The body joins a gas stick's shut-off valve, regulator and gauge in line. Datum: the run's axis, x with the flow, x = 0 at the regulator, z up, in mm.

- Ends, x = ±82: M14 x 1, floors 15 deep, each sealing a 10 x 1.5 ring. The inlet also holds a pressed 8.5 x 1.5 filter.
- Valve, x = -52.5: bore 14 from z = -5.5, ball port 4.75, M16 x 1 above 12.5. Stop a handle skirt (radius 7.25 to 9.8, rim at z = 21, notch 115° x 2.5) after 90°.
- Regulator: spring 6.7 wide on z = -3; 3.85 tail guided to -7; seat holder 14.9 wide on 13.5, over a 12 x 1.5 ring (its groove is the step round the holder's foot); M16 x 1 from 16 to 25.5; 39 diaphragm on 29.5 over a 35 x 1.5 ring; M42 x 1 outside.
- Gauge, x = 56: 1/4-18 NPT, face z = 11, on the outlet.
- Feet, z = -19, under valve and regulator: two 10-32 holes each, 12.7 apart.
- 34.5 bar, proof 52; oxygen; 3,000 a year.

The axes of run, barrel, bowl and gauge port lie in one plane, so I hot forge the body in CW617N with the dies parting there, 3° draft and up to 2 mm of stock. At 3,000 a year the die saves milling a 2.9 kg block. The body is nickel plated. That alone doesn't make it fit for oxygen, since oil, chips or burrs left where the bores cross could ignite. So I have it deburred before plating and, once plated, degreased to ASTM G93, inspected and bagged; the bag stays shut until assembly.

The run is 20 mm round, with 18 mm wrench flats at the ends. That leaves 2 mm outside the M14 threads, and 5.2 x 14 / (2 x 2) = 18 MPa at proof.

The valve barrel is 21 mm across. Its top is cut to z = 20.5 except for a 25° lug that reaches 23. In the 115° notch, this leaves the 90° swing.

The bowl widens by a cone to 42 mm. Its thread starts at z = 24, just above the lug, because the barrel swings round the bowl on the lathe.

Inlet gas enters the well through a 4.75 mm bore. It leaves the diaphragm chamber by a 5 mm riser, offset 12.5 mm to miss the M16 thread by 2 mm, and joins the 6 mm outlet bore, which passes under the gauge port.

The model, in CadQuery:

```python
"""Body. Deburr before nickel plating, then clean for oxygen to ASTM G93, inspect and bag."""

import math
import cadquery as cq

EDGE = 0.3  # broken edges
FINE = 1  # pitch of all metric fine threads
O_CORD, O_DEPTH, O_WIDTH = 1.5, 1.2, 1.6  # each PTFE ring bears on its gland's outer wall and fills 92 % of it
RUN_D, BODY_END, BOSS_D, FOOT_Z = 20, 82, 21, -19
VALVE_X, GAUGE_X = -52.5, 56
FLATS_AF, FLATS_L = 18, 15
PAD_L, PAD_W, PAD_TOP = 17.5, 19, 11
BARREL_TOP = 20.5
LUG_TOP, LUG_ANGLE, LUG_BORE = 23, 25, 16.5  # stop lug
BOWL_D, BOWL_RIM_Z = 42, 11
BOWL_TOP = 30.5
BOWL = [(BOWL_D - 1.2, BOWL_TOP), (BOWL_D, BOWL_TOP - 0.6), (BOWL_D, BOWL_RIM_Z)]
STOCK, FORGE_DRAFT, BLEND = 2, 3, 1.2
FOOT_THREAD = 4.83
FOOT_DRILL = 4.05
FOOT_SPAN = 12.7
FOOT_TAP_L, FOOT_DRILL_L = 8.5, 9.8
NPT_TAPER = 1 / 16
NPT_L = 10.2
NPT_MAJOR = 13.616
NPT_DRILL = 11.1
NPT_DRILL_L = 13
NPT_MOUTH = 13.8
NPT_END_D = NPT_MAJOR - NPT_L * NPT_TAPER  # the thread tapers 1:16, and is drawn plain at the port's small end
PORT_THREAD, PORT_TAP_L, PORT_L = 14, 13, 15
FILTER_D, FILTER_T, FILTER_GRIP, FILTER_BACK = 8.5, 1.5, 0.05, 1  # pressed in, so that no gas goes round it
INLET_D, OUTLET_D, RISER_D, RISER_X = 4.75, 6, 5, 12.5
PLUG_THREAD, BARREL_TAP_Z, BARREL_DRILL_Z = 16, 12.5, 11  # M16 x 1 of packing bolt and nozzle
RECESS_D, DIAPHRAGM_Z = 39.1, BOWL_TOP - 1  # centres diaphragm and washer
CHAMBER_D, CHAMBER_Z, NOZZLE_TAP_Z = 33, 25.5, 16
RIM_RING_D = 35
RIM_GROOVE = (RIM_RING_D + 2 * (O_CORD - O_WIDTH), RIM_RING_D + 2 * O_CORD)
WELL_D, WELL_Z, GUIDE_D, GUIDE_Z = 8, -3, 4, -8
WAY_D = 6.5
PACKING_D = 14
PACKING_H = 5.5
LEAD_D, LEAD_ANGLE = 14.8, 30  # leads the capsule into its bore
LEAD_Z = BARREL_DRILL_Z - (LEAD_D - PACKING_D) / 2 / math.tan(math.radians(LEAD_ANGLE))
HOLDER_Z = 13.5


def rod(d, z0, z1, x=0, y=0):
    """A cylinder parallel to Z, from z0 up to z1."""
    return cq.Workplane("XY", origin=(x, y, z0)).circle(d / 2).extrude(z1 - z0)


def turned(section):
    """The solid between a section and the Z axis."""
    points = [(0, section[0][1]), *[(d / 2, z) for d, z in section], (0, section[-1][1])]
    return cq.Workplane("XZ").polyline(points).close().revolve(360, (0, 0, 0), (0, 1, 0))


def drilled(d, z0, z1):
    """Section of a hole drilled from z0 to z1, with its 118° point."""
    return [(d, z0), (d, z1), (0.02, z1 + math.copysign(0.3 * d, z1 - z0))]


def sector(radius, start, angle, z, height):
    """A sector about the valve's axis, from height z up."""
    first, middle, last = [
        (radius * math.cos(math.radians(a)), radius * math.sin(math.radians(a)))
        for a in (start, start + angle / 2, start + angle)
    ]
    return (
        cq.Workplane("XY", origin=(VALVE_X, 0, z))
        .moveTo(0, 0)
        .lineTo(*first)
        .threePointArc(middle, last)
        .close()
        .extrude(height)
    )


def end_bore(d, depth, end):
    """A bore along X, from one end of the body inward."""
    return cq.Workplane("YZ", origin=(end, 0, 0)).circle(d / 2).extrude(-math.copysign(depth, end))


def make_forging():
    """A blank for the cuts below. The real forging has drafted ends, and its barrel ends 2 mm over the lug.

    The dies part in the plane of all its axes.
    """
    bowl_d, long, low, high = BOWL_D + STOCK, BODY_END + STOCK, FOOT_Z - STOCK, BOWL_TOP + STOCK
    cone_top = BOWL_RIM_Z * (bowl_d - BOSS_D) / (BOWL_D - BOSS_D)
    forging = (
        cq.Workplane("XY")
        .cylinder(2 * long, RUN_D / 2)
        .rotate((0, 0, 0), (0, 1, 0), 90)
        .union(rod(BOSS_D, low, high, VALVE_X))
        .union(turned([(BOSS_D, low), (BOSS_D, 0), (bowl_d, cone_top), (bowl_d, high)]))
        .edges()
        .filter(lambda e: e.geomType() not in ("LINE", "CIRCLE"))
        .fillet(BLEND)
    )
    flank = PAD_W / 2 * math.tan(math.radians(FORGE_DRAFT))
    pad = (
        cq.Workplane("XY", origin=(GAUGE_X, 0, 0))
        .polyline([
            (PAD_L / 2 + flank, 0), (PAD_L / 2, PAD_W / 2), (-PAD_L / 2, PAD_W / 2),
            (-PAD_L / 2 - flank, 0), (-PAD_L / 2, -PAD_W / 2), (PAD_L / 2, -PAD_W / 2),
        ])
        .close()
        .extrude(PAD_TOP + STOCK)
        .edges("|Z and (>Y or <Y)")
        .fillet(1.5)
    )
    # wrench flats
    flats = (
        cq.Workplane("XY", origin=(BODY_END, FLATS_AF / 2, 0))
        .polyline([(-FLATS_L, 0), (FLATS_L, 0), (FLATS_L, 2), (-FLATS_L - 2, 2)])
        .close()
        .extrude(RUN_D, both=True)
        .mirror("XZ", union=True)
        .mirror("YZ", union=True)
    )
    return forging.union(pad).cut(flats)


body = make_forging().intersect(
    cq.Workplane("XY", origin=(0, 0, FOOT_Z))
    .box(2 * BODY_END, 2 * BOWL_D, BOWL_TOP - FOOT_Z, centered=(True, True, False))
)

# feet
for x in (VALVE_X, 0):
    for y in (-FOOT_SPAN / 2, FOOT_SPAN / 2):
        body = body.cut(turned(drilled(FOOT_DRILL, 0, FOOT_DRILL_L)).translate((x, y, FOOT_Z)))
        body = body.cut(rod(FOOT_THREAD, FOOT_Z, FOOT_Z + FOOT_TAP_L, x, y))

# valve barrel and its stop lug
capsule_bore = turned([(PACKING_D, -PACKING_H), (PACKING_D, LEAD_Z), (LEAD_D, BARREL_DRILL_Z)])
body = (
    body.cut(rod(2 * BOSS_D, LUG_TOP, BOWL_TOP, VALVE_X))
    .cut(sector(BOSS_D, LUG_ANGLE, 360 - LUG_ANGLE, BARREL_TOP, BOSS_D))
    .cut(capsule_bore.translate((VALVE_X, 0, 0)))
    .cut(rod(PLUG_THREAD - FINE, BARREL_DRILL_Z, LUG_TOP, VALVE_X))
    .cut(rod(PLUG_THREAD, BARREL_TAP_Z, LUG_TOP, VALVE_X))
    .cut(rod(LUG_BORE, BARREL_TOP, LUG_TOP, VALVE_X))
)

# regulator bowl
rim = (
    cq.Workplane("XZ")
    .polyline([
        *[(d / 2, z) for d, z in BOWL],
        (BOWL_D / 2 + STOCK, BOWL_RIM_Z),
        (BOWL_D / 2 + STOCK, BOWL_TOP),
    ])
    .close()
    .revolve(360, (0, 0, 0), (0, 1, 0))
)
rim_groove = (
    cq.Workplane("XZ")
    .moveTo(sum(RIM_GROOVE) / 4, DIAPHRAGM_Z)
    .rect(O_WIDTH, 2 * O_DEPTH)
    .revolve(360, (0, 0, 0), (0, 1, 0))
)
body = (
    body.cut(rim)
    .cut(rim_groove)
    .cut(rod(RECESS_D, DIAPHRAGM_Z, BOWL_TOP))
    .cut(rod(CHAMBER_D, CHAMBER_Z, BOWL_TOP))
    .cut(rod(PLUG_THREAD, NOZZLE_TAP_Z, CHAMBER_Z))
    .cut(rod(PLUG_THREAD - FINE, HOLDER_Z, CHAMBER_Z))
    .cut(rod(WELL_D, WELL_Z, HOLDER_Z))
    .cut(turned([(GUIDE_D + 2 * EDGE, WELL_Z), *drilled(GUIDE_D, WELL_Z - EDGE, GUIDE_Z)]))
    .cut(rod(RISER_D, 0, CHAMBER_Z, RISER_X))
)

# gauge port
port = [
    (NPT_MOUTH, 0),
    (NPT_END_D, (NPT_END_D - NPT_MOUTH) / 2),
    (NPT_END_D, -NPT_L),
    (NPT_DRILL, -NPT_L),
    (NPT_DRILL, -NPT_DRILL_L),
]
body = body.cut(
    cq.Workplane("XY", origin=(GAUGE_X, 0, PAD_TOP))
    .box(2 * PAD_W, 2 * PAD_W, PAD_W, centered=(True, True, False))
).cut(turned(port).translate((GAUGE_X, 0, PAD_TOP)))

# end ports and passages
inlet, outlet = -BODY_END, BODY_END
for end in (inlet, outlet):
    body = body.cut(end_bore(PORT_THREAD, PORT_TAP_L, end)).cut(end_bore(PORT_THREAD - FINE, PORT_L, end))
body = (
    body.cut(end_bore(FILTER_D - FILTER_GRIP, PORT_L + FILTER_T, inlet))
    .cut(end_bore(WAY_D, PORT_L + FILTER_T + FILTER_BACK, inlet))
    .cut(end_bore(INLET_D, BODY_END, inlet))
    .cut(end_bore(OUTLET_D, BODY_END - RISER_X + OUTLET_D / 2, outlet))
)

result = body
```
